Rear wall of a dryer's hood. Sizes in mm: x from the middle, to the right seen from the front; heights from the bottom edge, which stands on the frame.

- Polypropylene side walls hold it in rebates 412 apart and 12.25 wide. The top wall lies at 223.
- A mains terminal row, 99 long, centred at (-81, 133), must be reachable from behind. Its M4 standoffs are at x -142 and -20.
- A 136 x 132 hatch covers that access, with M3 screws at x -141 and -21, heights 75 and 191.
- Terminal guard: M4 at x -142 and 74, heights 94 and 208.
- Power supply: M3 at x 82.5 and 137.5, height 153.
- Cable mounts inside: 2.9 tapping screws at x -100 and -6, height 33.
- Three relief outlets, 13.6 thread with 19 nuts outside, at x -168, 105 and 140, height 90. A blow-off pushes one inward with 200 N.
- Alcohol vapour and spills.
- 40 a year.

Nearly everything on this wall is a hole, so I saw a plain rectangle, 412 x 223 mm, from 12 mm polypropylene sheet and let the router cut all the through holes in one setting. The sheet welds to the other walls with hot air, stands alcohol and needs no mould.

The hatch opening is 104 x 100 mm. That clears the 99 mm terminal row, and leaves 16 mm all round under the hatch for four 4 mm holes that take threaded inserts.

The relief outlets load the wall hardest. Each nut bears on about 159 mm² round its 14 mm hole, so 200 N presses with 1.3 MPa, which polypropylene carries easily.

The six M4 holes for standoffs and guard are countersunk from outside, so their heads lie flush and the hatch can close over those near it. The supply's two screws pass through plain 3.4 mm holes.

The cable mounts' holes are drilled from inside and stop at 10 mm. The last 2 mm stay closed, so no screw shows or lets liquid in.

The model, in FreeCAD:

```python
"""Hood rear."""

import FreeCAD as App
import Part
from FreeCAD import Vector

FRONT, REAR = Vector(0, -1, 0), Vector(0, 1, 0)
SIDES = (-1, 1)

CLEAR = {3: 3.4, 4: 4.5, 6: 6.6}
SINK = 2.24  # head of an ISO 10642 screw, in diameters
BULKHEAD_HOLE = 14
PILOT, PILOT_DEPTH = {2.9: 2.2, 4.2: 3.3, 4.8: 3.7}, 10
FRAME_REAR = 368
FRAME_TOP = 812
HOOD_X, HOOD_Y, HOOD_T = 216, 370, 12
TOP_Z = 1047
HOOD_INSIDE = HOOD_X - HOOD_T
REBATE_DEPTH = 2
HOOD_SPAN = 2 * (HOOD_INSIDE + REBATE_DEPTH)
HATCH_AT = (-81, 945)
HATCH_OPENING = (104, 100)
HATCH_LAP = 16
HATCH_CORNER = 6
HATCH = Vector(HATCH_AT[0], HOOD_Y, HATCH_AT[1])
HATCH_SCREWS = [HATCH + Vector(x * (HATCH_OPENING[0] + HATCH_LAP) / 2, 0, z * (HATCH_OPENING[1] + HATCH_LAP) / 2) for x in SIDES for z in SIDES]
SAFETY_X, SAFETY_Z = (-168, 105, 140), 902  # rear outlets of the bursting disc, the relief valve and the condenser's relief
INSERT_HOLE = 4
BOX = Vector(-72, FRAME_REAR, 636)
BOX_GLAND_X = (-80, -54, -28, -2, 66)  # pump, condenser, hood, feed, relay control
SUPPLY_AT, SUPPLY_HOLES = (110, 965), (-27.5, 27.5)  # on the hood's rear wall
SUPPLY = Vector(SUPPLY_AT[0], HOOD_Y - HOOD_T, SUPPLY_AT[1])
DIN_HOLES = [HATCH + Vector(x * 61, 0, 0) for x in SIDES]
GUARD_X = (-154, 86)
GUARD = Vector(0, HOOD_Y - HOOD_T, 882)
GUARD_SCREWS = [GUARD + Vector(x, 0, z) for x in (GUARD_X[0] + 12, GUARD_X[1] - 12) for z in (24, 138)]
TALL_MOUNT_Z = 845
TALL_MOUNTS = [Vector(BOX.x + BOX_GLAND_X[k], HOOD_Y - HOOD_T, TALL_MOUNT_Z) for k in (2, 4)]  # keep the cables from the box off the rear rail
SAFETY_OUTLETS = [Vector(x, HOOD_Y - HOOD_T, SAFETY_Z) for x in SAFETY_X]


def holes(d, depth, places, along):
    return [Part.makeCylinder(d / 2, depth, start, along) for start in places]


def countersunk(d, depth, places):
    """Seats for ISO 10642 screws that enter from the rear."""
    hole, head = CLEAR[d] / 2, SINK * d / 2
    return [
        Part.makeCylinder(hole, depth, start, FRONT).fuse(Part.makeCone(head, hole, head - hole, start, FRONT))
        for start in places
    ]


local = Vector(0, -HOOD_Y, -FRAME_TOP)
part = Part.makeBox(HOOD_SPAN, HOOD_T, TOP_Z - HOOD_T - FRAME_TOP, Vector(-HOOD_SPAN / 2, -HOOD_T, 0))

opening = Part.makeBox(
    HATCH_OPENING[0], HOOD_T, HATCH_OPENING[1],
    HATCH + Vector(-HATCH_OPENING[0] / 2, -HOOD_T, -HATCH_OPENING[1] / 2),
)
corners = [e for e in opening.Edges if abs(e.Length - HOOD_T) < 1e-6]
opening = opening.makeFillet(HATCH_CORNER, corners)

cuts = [opening]
cuts += holes(INSERT_HOLE, HOOD_T, HATCH_SCREWS, FRONT)
cuts += countersunk(4, HOOD_T, DIN_HOLES)
cuts += countersunk(4, HOOD_T, [place + Vector(0, HOOD_T, 0) for place in GUARD_SCREWS])
cuts += holes(BULKHEAD_HOLE, HOOD_T, SAFETY_OUTLETS, REAR)
cuts += holes(CLEAR[3], HOOD_T, [SUPPLY + Vector(x, 0, 0) for x in SUPPLY_HOLES], REAR)
cuts += holes(PILOT[2.9], PILOT_DEPTH, TALL_MOUNTS, REAR)

result = part.cut([c.translated(local) for c in cuts]).removeSplitter()
Part.show(result)
```
